The outer shell of a mower floats on four rubber posts and can be pulled off for cleaning. This piece joins the top of a post to the shell. 80,000 a year.

Post, with z up from its shoulder: 16 mm thick below z 0, then a neck of 9.9 mm to z 3, then a domed head of 13 mm to z 9. The rubber is 70 Shore.

Shell, moulded in ASA: a round socket of 17.6 mm bore and 22 mm outside, whose mouth is at z 3. It is open upward past the post's head and narrows slightly.

When the shell is pushed 10 mm aside, a post that bends freely pulls with 14 N and twists its end with 0.33 N m. Its end must stay upright then, or the shell floats too softly. The place is damp and dirty.

The shell cannot have the undercut that a snap needs and still leave its mould, so a separate ring brings it. ASA, the shell's own plastic, bonds well to it.

A web 3 mm thick has a hole of 10 mm. The 13 mm head is squeezed through and opens out above. A chamfer on the lower edge leads it in, and the upper edge is sharp, so the head holds but lets go under a firm pull.

Below the web, a collar 5 mm deep fits round the post with 0.1 to 0.3 mm of play. It takes the 0.33 N m and keeps the post's end upright. Its mouth flares so that the post finds it.

Above, a spigot of 17.4 mm enters the shell's socket with 0.2 mm for glue, and its bore of over 14 mm clears the head. The web's rim rests on the socket's mouth, so the shell's weight does not hang on the bond.

The ring is round throughout and moulds without slides.

CAD program (FreeCAD, mm):

```python
"""Socket ring. Bonded into the shell; the post's head snaps through it, and its collar holds the post's end upright."""

import FreeCAD as App
import Part
from FreeCAD import Vector

WALL = 3.0
POST_D = 16.0
POST_NECK = 10.0
POST_COLLAR = 5.0
SOCKET_BORE = 17.6

neck, post, spigot = POST_NECK / 2, POST_D / 2, SOCKET_BORE / 2 - 0.1
profile = [(neck + 0.8, 0), (post + 0.05, 0), (post + 0.15, 0.6 - POST_COLLAR), (post + 0.7, -POST_COLLAR), (post + 2.3, -POST_COLLAR), (post + 2.5, WALL),
           (spigot, WALL), (spigot - 0.05, 6.6), (spigot - 0.35, 7), (spigot - 1.55, 7), (spigot - 1.65, WALL), (neck, WALL), (neck, 1.2)]
wire = Part.makePolygon([Vector(x, 0, z) for x, z in profile + profile[:1]])
ring = Part.Face(wire).revolve(Vector(0, 0, 0), Vector(0, 0, 1), 360)

result = ring
Part.show(result)
```
